One guard stands at each corner of a 600 g drone, to meet walls before the propeller does. u points outboard from the rotor axis; z is from the floor.

- The propeller is 225 across. Its blades come down to z 156.5 near radius 42, and to z 162 at the tips.
- Flat walls come square to lines at 29° on one side of u and 61° on the other. The sides swap between corners, and one guard must serve all four.
- Reach from the axis: 137.5 at most toward the wall at 29° and 132.5 toward the wall at 61°, as the drone may be 525 across each way.
- It stands on the body at z 140. Two 5 mm holes at radius 20.5, ±30° from u, lead to seats at z 132.5, where 2.2 x 6.5 screws enter from below, heads at z 131.2.
- A motor cover, 33.4 across, fills the middle.
- Bump at 1 m/s, about 0.3 J; sunlight.
- 200,000 a year.

An arc of 87° does for both walls. It is struck at 139.5 mm from a point 7 mm inboard of the rotor, and touches a wall at least 19 mm before the blades. It reaches 135.2 mm from the axis toward the wall at 29° and 131.4 mm toward the one at 61°, so both limits are kept. Being symmetrical, it fits every corner.

Two spokes carry it. They run level near z 145, then rise to the arc at z 163, and pass about 8 mm under the blade tips. The arc is an oval of 3.6 x 5 mm, and a fin 4 mm high stiffens the middle of the span between the spokes against vertical bending.

At the root a half-ring collar stands at least 0.7 mm clear of the motor cover. Its two spigots go down to the seats and take the screws over 5.2 mm.

I mould it in UV-stabilised polypropylene with 30% glass, for stiffness in thin sections. The ovals have draft both ways from the parting line, and grooves under arc and collar save plastic. The bump is still to be tested.

The model, in CadQuery:

```python
"""Guard."""

from math import cos, dist, radians, sin, tan
import cadquery as cq

TOP_Z = 140
PILOT_D = 1.7
BOSS_D = 4.6
SEAT_Z = 132.5
GUARD_SCREW_R, GUARD_SCREW_ANGLE = 20.5, 30
COLLAR_RADII, COLLAR_TOP, COLLAR_MID = (17.4, 21.2), 149.3, 145.2
ARC_U, ARC_R, ARC_Z, ARC_W, ARC_H, ARC_SPAN = -7, 139.5, 163.2, 3.6, 5, 87
FIN_L, FIN_H, FIN_T, SPOKE_ANGLE = 72, 4, 2.3, 32.5
CORE_W, CORE_ROOF, ARC_CORES, COLLAR_CORES = 1.4, 1.2, [(-42.5, -35.5), (-29.5, 29.5), (35.5, 42.5)], [(-86, -60), (-20, 20), (60, 86)]
SPOKE = [(24.6, COLLAR_MID, 12, 6.2), (27.5, COLLAR_MID, 8, 5.5), (32, COLLAR_MID, 5.2, 4.8), (40, 145, 4.2, 4.5), (58, 144.2, 4, 4.3), (76, 144.4, 4, 4.1), (92, 145.9, 3.9, 3.9),
         (107, 148.8, 3.8, 3.9), (119, 152.4, 3.7, 3.9), (128, 156.6, 3.7, 4), (133, 160, 4.4, 4.1), (135.7, 162, 6.2, 4.1), (137.6, 163, 9.5, 4), (139, ARC_Z, 13, 3.8)]


def slope(angle):
    return tan(radians(angle))


def polar(r, angle):
    return r * cos(radians(angle)), r * sin(radians(angle))


GUARD_SCREWS = [polar(GUARD_SCREW_R, side * GUARD_SCREW_ANGLE) for side in (-1, 1)]


def post(d, z0, z1, draft=0.5):
    """A round boss or core pin from its root at z0 to its tip at z1, d across at the tip."""
    return turned((0, z0), (d / 2 + abs(z1 - z0) * slope(draft), z0), (d / 2, z1), (0, z1))


def turned(*outline):
    """A body of revolution about z, from its r, z outline."""
    return cq.Workplane("XZ").polyline(outline).close().revolve(360, (0, 0, 0), (0, 1, 0))


def evenly(rows, count):
    """Rows at even steps, on curves that pass through the given ones and never overshoot them."""
    steps = [dist(a, b) for a, b in zip(rows, rows[1:])]
    rates = [[(v - u) / h for u, v in zip(a, b)] for a, b, h in zip(rows, rows[1:], steps)]
    slopes = [rates[0], *([2 * p * q / (p + q) if p * q > 0 else 0 for p, q in zip(a, b)] for a, b in zip(rates, rates[1:])), rates[-1]]
    found = []
    for i in range(count):
        s, k = i * sum(steps) / (count - 1), 0
        while k < len(steps) - 1 and s > steps[k]:
            s, k = s - steps[k], k + 1
        t, h = s / steps[k], steps[k]
        found.append([(1 + 2 * t) * (1 - t) ** 2 * a + t * (1 - t) ** 2 * h * p + t * t * (3 - 2 * t) * b + t * t * (t - 1) * h * q
                      for a, b, p, q in zip(rows[k], rows[k + 1], slopes[k], slopes[k + 1])])
    return found


def oval(x, z, w, h):
    """A full oval across a spoke, drafted both ways from its widest line."""
    shape = ((1, 0), (0.9, 0.55), (0.56, 0.91), (0, 1), (-0.56, 0.91), (-0.9, 0.55), (-1, 0))
    halves = [
        cq.Edge.makeSpline(
            [cq.Vector(x, way * w / 2 * a, z + way * h / 2 * b) for a, b in shape],
            tangents=[cq.Vector(0, -0.02 * w, end * h / 3.6) * way for end in (1, -1)],
            parameters=list(range(7)),
            scale=False,
        )
        for way in (1, -1)
    ]
    return cq.Wire.assembleEdges(halves)


def along_arc(section, span):
    """A section carried along the guard's arc."""
    out = cq.Location(cq.Vector(ARC_R, 0, 0), cq.Vector(0, 0, 1), 90)
    turns = [cq.Location(cq.Vector(0, 0, 0), cq.Vector(0, 0, 1), span * (k / 16 - 0.5)) for k in range(17)]
    return cq.Workplane(obj=cq.Solid.makeLoft([section.moved(turn * out) for turn in turns]))


def guard_cores():
    """The drafted grooves under arc and collar."""
    grooves = cq.Workplane()
    for u, r, root, top, spans in ((ARC_U, ARC_R, ARC_Z - ARC_H, ARC_Z + ARC_H / 2, ARC_CORES), (0, sum(COLLAR_RADII) / 2 - 0.1, TOP_Z - 0.5, COLLAR_TOP, COLLAR_CORES)):
        roof = top - CORE_ROOF
        narrow = CORE_W / 2
        wide = narrow + (roof - root) * slope(0.6)
        section = [(r - wide, root), (r + wide, root), (r + narrow, roof), (r - narrow, roof)]
        # half a cone rounds off each end of a groove
        cap = (
            cq.Workplane("XZ")
            .polyline([(r, root), (r + wide, root), (r + narrow, roof), (r, roof)])
            .close()
            .revolve(180, (r, 0, 0), (r, 1, 0))
        )
        for start, end in spans:
            groove = (
                cq.Workplane("XZ")
                .polyline(section)
                .close()
                .revolve(end - start, (0, 0, 0), (0, 1, 0))
                .rotate((0, 0, 0), (0, 0, 1), start)
                .union(cap.mirror("XZ").rotate((0, 0, 0), (0, 0, 1), start))
                .union(cap.rotate((0, 0, 0), (0, 0, 1), end))
            )
            grooves = grooves.add(groove.translate((u, 0, 0)))
    return grooves.combine()


r0, r1 = COLLAR_RADII
collar = (
    turned((r0 + 0.1, TOP_Z), (r1 - 0.1, TOP_Z), (r1, COLLAR_MID), (r1 - 0.6, COLLAR_TOP), (r0 + 0.1, COLLAR_TOP), (r0, COLLAR_MID))
    .faces(">Z").edges().fillet(0.9)
    .intersect(
        cq.Workplane("XZ")
        .polyline([(-0.3, TOP_Z - 1), (30, TOP_Z - 1), (30, COLLAR_TOP + 1), (-0.3, COLLAR_TOP + 1), (-0.6, COLLAR_MID)])
        .close()
        .extrude(30, both=True)
    )
)

top = ARC_Z + ARC_H / 2 + FIN_H
fin = along_arc(oval(0, ARC_Z + 1, FIN_T, 2 * (top - ARC_Z - 1)), ARC_SPAN / 2).intersect(
    cq.Workplane("YZ")
    .polyline([(-FIN_L / 2 - 5, ARC_Z), (FIN_L / 2 + 5, ARC_Z), (FIN_L / 2 - 4, top + 1), (4 - FIN_L / 2, top + 1)])
    .close()
    .extrude(2 * ARC_R)
)

spoke = cq.Workplane(obj=cq.Solid.makeLoft([oval(*row) for row in evenly(SPOKE, 44)]))
hoop = (
    along_arc(oval(0, ARC_Z, ARC_W, ARC_H), ARC_SPAN)
    .union(fin)
    .union(spoke.rotate((0, 0, 0), (0, 0, 1), SPOKE_ANGLE))
    .union(spoke.rotate((0, 0, 0), (0, 0, 1), -SPOKE_ANGLE))
)

guard = (
    hoop.translate((ARC_U, 0, 0))
    .cut(post(2 * r0 + 1, TOP_Z - 1, COLLAR_TOP + 1, 0))
    .union(collar)
    .cut(guard_cores())
)

# spigots that reach through the body's two holes to the screw seats
b = BOSS_D / 2
spigot = turned((0, SEAT_Z), (b - 0.3, SEAT_Z), (b, SEAT_Z + 0.3), (b + 0.12, COLLAR_MID), (b - 0.2, COLLAR_MID + 1.6), (b - 1.2, COLLAR_MID + 2.6), (0, COLLAR_MID + 2.6))
pilot = post(PILOT_D - 0.14, SEAT_Z - 1, COLLAR_MID - 1, 0.6)
for x, y in GUARD_SCREWS:
    guard = guard.union(spigot.translate((x, y, 0))).cut(pilot.translate((x, y, 0)))

result = guard
```
